- Datum: the axis and the front seat, z = 0, with z forward.
- Joins six reflector petals, a feed, a radio port and a mount bracket.
- Petals: flat seats at z = 0, inner radius 50 mm, to be centred. Each has an M6 thread at radius 80, every 60 degrees from the x axis.
- Feed: a 92 mm flange held by four M4 x 30 screws at radius 40, on the x and y axes, 8 mm of which pass z = 0. Its 48.9 mm tube needs centring and sealing, ends at z = -25.5 and must stand 9.5 mm out of the back.
- Port ring, behind: four M4 x 10 screws on the same four axes, through 3 mm.
- Radio, behind: a flat 58 mm neck that stops 0.5 mm off the back and needs a seal.
- Bracket, behind: four M8 bolts at x = ±60, y = ±34.5.
- Load: 1,090 N along the axis and 80 N m across it, outdoors.
- 20,000 a year.

The tube's end sets the depth: 25.5 - 9.5 = 16 mm. A solid disc that deep would be heavy, so this is an A380 die casting with a 4 mm plate, 2.5 mm ribs and bosses behind. The back is milled and tapped. Seats, register and the 49 mm bore are turned in one chucking, so the feed and petals share one axis.

The register has a radius of 49.6 mm and stands 4 mm high. Its inner radius is 46.5 mm, 0.5 mm more than that of the feed's flange.

The four M4 holes are tapped right through. Feed screws take 8 mm and port screws 7 mm of the 16.

The worst M8 bolt carries about 1,090 / 4 + 80 / (2 x 0.069) = 850 N before prying, which a 16 mm boss takes easily.

A front recess of 52.1 mm squeezes a 2 mm O-ring on the tube by 20%. A rear recess 2.2 mm deep leaves 2.7 mm for a 3.5 mm ring, squeezed by 23%.

The model, in FreeCAD:

```python
"""Hub."""

import math

import FreeCAD as App
import Part
from FreeCAD import Vector

DRAFT, ROOT_R = 2, 1
LEAN = math.tan(math.radians(DRAFT))
PETALS = 6
HALF_ANGLE = 180 / PETALS
INNER_R = 50
HUB_SCREW_R = 80
HUB_R, HUB_T, HUB_BACK, HUB_RIB, HUB_HOLE_D, FEED_BOSS_D, MOUNT_BOSS_D = 93, 4, 16, 2.5, 7, 9, 16
REGISTER_R, REGISTER_BORE_R, REGISTER_H, BORE_D, NECK_R = INNER_R - 0.4, 46.5, 4, 49, 30.5
FEED_SEAL_D = 52.1
FEED_SEAL_DEPTH = 2.6
PORT_SEAL_D = 57.6
PORT_SEAL_DEPTH = 2.2
FEED_SCREW_R, MOUNT_X, MOUNT_Y = 40, 60, 34.5
FEED_SCREWS = [(FEED_SCREW_R, 0), (0, FEED_SCREW_R), (-FEED_SCREW_R, 0), (0, -FEED_SCREW_R)]
MOUNT_BOLTS = [(x, y) for y in (MOUNT_Y, -MOUNT_Y) for x in (MOUNT_X, -MOUNT_X)]

AXIS = Vector(0, 0, 0)
UP = Vector(0, 0, 1)


def polar(radius, angle):
    """The point at a radius and an angle in radians."""
    return Vector(radius * math.cos(angle), radius * math.sin(angle), 0)


def rib_corners(angle, side):
    """The boss on a rib, and the centres of the corner rounds along one side of the rib, from neck to rim."""
    along = polar(1, math.radians(angle))
    across = UP.cross(along) * side
    bosses = [(Vector(x, y, 0), FEED_BOSS_D / 2) for x, y in FEED_SCREWS]
    bosses += [(Vector(x, y, 0), MOUNT_BOSS_D / 2) for x, y in MOUNT_BOLTS]
    boss, boss_r = min(bosses, key=lambda b: b[0].getAngle(along))
    gap = 2 * ROOT_R
    height = HUB_RIB / 2 + gap

    def meet(centre, radius, way):
        reach = math.sqrt(radius ** 2 - (height - centre.dot(across)) ** 2)
        return along * (centre.dot(along) + way * reach) + across * height

    return (
        boss,
        meet(AXIS, NECK_R + gap, 1),
        meet(boss, boss_r + gap, -1),
        meet(boss, boss_r + gap, 1),
        meet(AXIS, HUB_R - HUB_RIB - 0.5 - gap, 1),
    )


def pocket_path(i):
    """Counterclockwise corners of a pocket, each with the arc centre (None: a line) and turn of the side after it."""
    middle = 2 * HALF_ANGLE * i
    boss, neck, near, far, rim = rib_corners(middle - HALF_ANGLE, 1)
    path = [(neck, None, 0), (near, boss, -1), (far, None, 0), (rim, AXIS, 1)]
    boss, neck, near, far, rim = rib_corners(middle + HALF_ANGLE, -1)
    path += [(rim, None, 0), (far, boss, -1), (near, None, 0), (neck, AXIS, -1)]
    if i % (PETALS // 2) == 0:
        # a short rib ends in a feed boss
        boss, neck, near, far, rim = rib_corners(middle, 1)
        path += [(neck, None, 0), (near, boss, -1)]
        boss, neck, near, far, rim = rib_corners(middle, -1)
        path += [(near, None, 0), (neck, AXIS, -1)]
    return path


def outline(path, r, z):
    """The outline of a pocket at height z, with its corners rounded to r."""
    sides = []
    for (p, centre, turn), (q, _, _) in zip(path, path[1:] + path[:1]):
        if centre is None:
            out = (q - p).cross(UP).normalize() * r
            start, end = p + out, q + out
            edge = Part.LineSegment(start, end).toShape()
        else:
            a, b = p - centre, q - centre
            radius = a.Length + turn * r
            first, last = math.atan2(a.y, a.x), math.atan2(b.y, b.x)
            sweep = (turn * (last - first)) % (2 * math.pi)
            start, end = centre + polar(radius, first), centre + polar(radius, last)
            edge = Part.Arc(start, centre + polar(radius, first + turn * sweep / 2), end).toShape()
        sides.append((start, end, edge))
    edges = []
    for i, (start, end, edge) in enumerate(sides):
        corner = path[i][0]
        before = sides[i - 1][1]
        middle = corner + ((before - corner) + (start - corner)).normalize() * r
        edges += [Part.Arc(before, middle, start).toShape(), edge]
    wire = Part.Wire(edges)
    wire.translate(Vector(0, 0, z))
    return wire


def hub_casting(back=HUB_BACK):
    """A plate with a rim, ribs and bosses behind; z = 0 is the seat of petals and feed."""
    pockets = []
    for i in range(PETALS):
        path = pocket_path(i)
        foot = outline(path, 2 * ROOT_R, -back)
        floor = outline(path, 2 * ROOT_R - (back - HUB_T) * LEAN, -HUB_T)
        pockets.append(Part.makeLoft([foot, floor], True, True))
    screw_holes = [
        Part.makeCone(
            HUB_HOLE_D / 2 + HUB_T * LEAN, HUB_HOLE_D / 2, HUB_T,
            polar(HUB_SCREW_R, math.radians(2 * HALF_ANGLE * i)) - UP * HUB_T,
        )
        for i in range(PETALS)
    ]
    points = [
        (BORE_D / 2, 0), (REGISTER_BORE_R, 0), (REGISTER_BORE_R, REGISTER_H), (REGISTER_R, REGISTER_H), (REGISTER_R, 0),
        (HUB_R, 0), (HUB_R - back * LEAN, -back), (BORE_D / 2, -back),
    ]
    profile = Part.makePolygon([Vector(x, 0, z) for x, z in points + points[:1]])
    casting = Part.Face(profile).revolve(AXIS, UP, 360).cut(pockets)
    roots = [
        e for e in casting.Edges
        if e.BoundBox.ZMin > -HUB_T - 0.1 and e.BoundBox.ZMax < -HUB_T + 0.1
    ]
    return casting.makeFillet(ROOT_R, roots).cut(screw_holes)


feed_seal = Part.makeCylinder(FEED_SEAL_D / 2, FEED_SEAL_DEPTH, Vector(0, 0, -FEED_SEAL_DEPTH))
port_seal = Part.makeCylinder(PORT_SEAL_D / 2, PORT_SEAL_DEPTH, Vector(0, 0, -HUB_BACK))

holes = [Part.makeCylinder(4 / 2, HUB_BACK, Vector(x, y, -HUB_BACK)) for x, y in FEED_SCREWS]
holes += [Part.makeCylinder(8 / 2, HUB_BACK, Vector(x, y, -HUB_BACK)) for x, y in MOUNT_BOLTS]

result = hub_casting().cut(holes).cut(feed_seal).cut(port_seal)
Part.show(result)
```
